Workers switch the holding magnets of a portable robot on and off by hand, in gloves. This is the handle for one magnet.

- It fits radially into a vertical 28 mm spindle. From the spindle's axis outward there is a 12 mm bore, 12 mm deep; inward from the axis an M8 thread continues for 14 mm.
- The spindle turns half a turn.
- A flat plate lies 26 mm below the handle's centreline along the whole swing, but reaches only 40 mm from the spindle's axis. Beyond it the steel deck lies 88 mm below the centreline.
- The tip must stay within 150 mm of the spindle's axis.
- Hand force: up to 300 N, applied about 80 mm from the spindle's axis.
- Outdoor and workshop use, with weld spatter.
- Four to a robot, 1,200 a year.

An M8 thread can't take this bending. At its 6.2 mm relief, 300 N at 82 mm would give about 1,050 MPa. So an 11.96 mm shank enters the spindle's 12 mm bore and seats on its floor, and the thread behind it only pulls. The shank now bends at the mouth of the bore: 300 N × 70 mm / 168 mm³ = 125 MPa, which steel bears easily.

The grip is 18 mm thick and 60 mm long, and ends 112 mm from the spindle's axis. It takes about three gloved fingers; the hand, about 100 mm broad, overhangs the free end. The plate ends 12 mm short of the grip, so the fingers can close round it, 79 mm above the deck. The shank clears the plate by 20 mm. A cone joins shank and grip.

Everything is round about one axis, so the lever is turned from bar in free-cutting steel, which suits 1,200 a year. Blackening gives it modest rust protection without building up on the thread or the fit.

The model, in FreeCAD:

```python
"""Magnet lever. z runs outward along the handle, which lies level in use; z = 0 is the spindle's axis."""

import math
import FreeCAD as App
import Part
from FreeCAD import Vector

LEAD_IN = 0.5
PILOT_PLAY = 0.04
LEVER_L, LEVER_GRIP_D, LEVER_GRIP_L, LEVER_SHANK_D = 112, 18, 60, 12
LEVER_STUD = 12


def chamfered(points):
    """An outline of (r, z) corners; a third number breaks that corner."""
    out = []
    for before, here, after in zip(points[-1:] + points[:-1], points, points[1:] + points[:1]):
        if len(here) == 2:
            out.append(here)
            continue
        for other in (before, after):
            share = here[2] / math.dist(here[:2], other[:2])
            out.append((here[0] + (other[0] - here[0]) * share, here[1] + (other[1] - here[1]) * share))
    return out


def half_section(points):
    corners = [Vector(r, 0, z) for r, z in chamfered(points)]
    return Part.Face(Part.makePolygon(corners + corners[:1]))


LEVER_RELIEF, LEVER_SHANK_R = (6.2, 3), (LEVER_SHANK_D - PILOT_PLAY) / 2
LEVER_OUTLINE = [(0, -LEVER_STUD), (4, -LEVER_STUD, 1), (4, -LEVER_RELIEF[1]), (LEVER_RELIEF[0] / 2, -LEVER_RELIEF[1]), (LEVER_RELIEF[0] / 2, 0), (LEVER_SHANK_R, 0, LEAD_IN),
                 (LEVER_SHANK_R, LEVER_L - LEVER_GRIP_L - 6), (LEVER_GRIP_D / 2, LEVER_L - LEVER_GRIP_L), (LEVER_GRIP_D / 2, LEVER_L, 2), (0, LEVER_L)]

lever = half_section(LEVER_OUTLINE).revolve(Vector(0, 0, 0), Vector(0, 0, 1), 360)

result = lever
Part.show(result)
```
